Inside a small drone's camera, two stacked circuit boards must stay pressed forward on their ledges through knocks and vibration, whatever the moulding tolerances. The gap between the rear board and the flat inside of the case's back is 1.6 mm. That back has air slots whose inner ends lie 2.2 mm either side of its centre line, a lead slot that begins 2.25 mm to one side, and solid tongues from 6.2 mm above its middle. Its two side lugs end 0.1 mm behind the rear board, and stop it in a hard knock. The part must stay on the back while a worker fits it by hand. 100,000 a year.

The gap varies with two mouldings and two boards, so the part has to be soft. A moulded spring finger would press on one point, and would take room from the air slots.

I use self-adhesive foam 2.3 mm thick. In 1.6 mm it is squeezed by 30%, so it still presses if the gap grows by a few tenths. Soft foam gives some 0.02 to 0.05 N/mm² at that squeeze, so the pad's 21.5 mm² press with about 0.4 to 1 N. That is 20 to 50 times the weight of the boards with lens and antenna, about 2 g. In a harder knock the foam can give way, and the lugs then stop the rear board after 0.1 mm. The pad is 3.2 mm wide, which leaves 0.6 mm to the air slots on each side, and 7 mm long to spread the force over the board. Rounded corners of 1 mm are less likely to peel. It is cut from strip on a steel-rule die, and the adhesive holds it to the back during assembly.

CAD program (CadQuery, mm):

```python
"""Camera pad, from the middle of its adhesive face, which sits 0.5 mm above the middle of the case's back; y points up."""

import cadquery as cq

PAD_R = 1
PRESSER_SIZE = (3.2, 7)
PRESSER_T = 2.3

result = (
    cq.Workplane("XY")
    .rect(*PRESSER_SIZE)
    .extrude(PRESSER_T)
    .edges("|Z")
    .fillet(PAD_R)
)
```
